- Carries the rotor of a small servo motor and drives a toothed belt in a robot's wrist at up to 5,330 rpm.
- Datum: the motor's mounting face; plus is toward the belt.
- Bearings 698, bore 8 mm: from -9 to -3 mm and from -39 to -33 mm. Their inner rings are 11.5 mm outside.
- Rotor: bore 11.04 mm, from -29 to -13 mm, glued on.
- Pulley: bore 8 mm, from 13 to 24 mm, with a set screw at 19 mm.
- Brake and encoder hubs with flatted 8 mm bores: from -52 to -45 mm and from -66 to -59 mm.
- Torque 0.6 N·m; the belt pulls with up to 150 N at 19 mm.
- 300 a year.

Belt pull sets the stress. It acts 25 mm from the front bearing's middle: 150 x 25 = 3.75 N·m, or 75 MPa in an 8 mm shaft. 42CrMo4 takes that with a wide margin, even while turning.

The middle is an 11 mm seat for the rotor, running from -33 to -9 mm. Its two ends are also the shoulders that set the bearings' distance. At 11 mm they stay inside the 11.5 mm inner rings, so nothing rubs on the outer rings.

Both journals are ground to 8.009 mm, a light press fit. The shaft is turned from both ends and is 90 mm long.

Flats 0.5 mm deep drive the brake and encoder hubs and give the pulley's screw a seat. They stop short of the bearings. Chamfers lead each bearing on.

CAD program (CadQuery, mm):

```python
"""Motor shaft."""

import cadquery as cq

ROTOR_SEAT = (11, -33, -9)  # diameter, from, to
SHAFT_D = 8
JOURNAL = SHAFT_D + 0.009


def disc(d, z0, z1, size=0.3):
    return (
        cq.Workplane("XY", origin=(0, 0, z0))
        .circle(d / 2)
        .extrude(z1 - z0)
        .faces("<Z or >Z")
        .edges()
        .chamfer(size)
    )


def flat(z0, z1, d=SHAFT_D):
    return (
        cq.Workplane("XY", origin=(d / 2 - 0.5, 0, z0))
        .box(d / 2 + 0.5, 2 * d, z1 - z0, centered=(False, True, False))
    )


def make_motor_shaft():
    return (
        disc(JOURNAL, -66, 24)
        .union(disc(*ROTOR_SEAT))
        .cut(flat(-66, -44))
        .cut(flat(14, 24))
    )


result = make_motor_shaft()
```
